A bracket on each side of a tracked robot holds a roller over the track. Its screws sit in upright slots, so a knock from above could push it down on to the track. Something must stand under it.

- Mounting: the outer face of an aluminium frame 8 mm thick, with two M5 threaded holes 20 mm apart, 7.5 mm below the bracket's lower edge. The frame is pocketed from behind to a skin of 1.6 mm; round each hole the full 8 mm stands only in a boss 9 mm wide.
- The bracket is 17.5 mm thick from the frame's face outward. Nothing may stand out beyond it, where debris would catch.
- The bracket's own screws are M5 × 20; the same length is wanted here.
- Load: 530 N down on a bracket.
- Outdoors, wet and muddy.
- Two brackets a robot, 40 robots a year.

One round sleeve on each screw is the simplest stop: it needs no alignment, and a 15 mm diameter puts its top 7.5 mm above the screw's centre, just under the bracket's edge. With two under each bracket, that makes 160 a year, turned from 6061 bar and anodised.

The sleeve is 17.5 mm long, so the bracket rests on it over its full thickness. A 9 mm counterbore, 5 mm deep, hides the M5 head flush. That leaves 12.5 mm under the head, and an M5 × 20 reaches 7.5 mm into the 8 mm frame.

Each stop takes 265 N. Acting at half its length, that tilts it with 265 × 8.75 = 2.3 N m. Only the 9 mm boss behind the foot is stiff, and a round foot starts to lift at one edge when the moment passes the clamp force times a quarter of its radius. With a screw tightened to about 5 kN that is 5,000 × 4.5 / 4 = 5.6 N m, so the foot doesn't lift.

The part in CadQuery (millimetres):

```python
"""Bracket stop. Its axis is z, which points out of the frame; the frame's outer face is at z = 215."""

import cadquery as cq

FRAME_Y = (207, 215)
BRACKET_Y = (229, 232.5)
BRACKET_SEAT = 227.5
STOP_D = 15
CLEAR = {2: 2.4, 2.5: 2.9, 3: 3.4, 4: 4.5, 5: 5.5, 6: 6.6, 8: 9}
HEAD_D = 9
EDGE = 0.4


def outer_corner(e):
    """Every round edge but the inside corner at the foot of the counterbore."""
    return e.Center().z > BRACKET_SEAT + 0.1 or e.Center().z < BRACKET_SEAT - 0.1 or e.radius() < HEAD_D / 2 - 0.1


result = (
    cq.Workplane("XY", origin=(0, 0, FRAME_Y[1]))
    .circle(STOP_D / 2)
    .extrude(BRACKET_Y[1] - FRAME_Y[1])
    .faces(">Z")
    .workplane()
    .cboreHole(CLEAR[5], HEAD_D, BRACKET_Y[1] - BRACKET_SEAT)
    # a lead-in on each square outer corner
    .edges("%CIRCLE")
    .filter(outer_corner)
    .chamfer(EDGE)
)
```
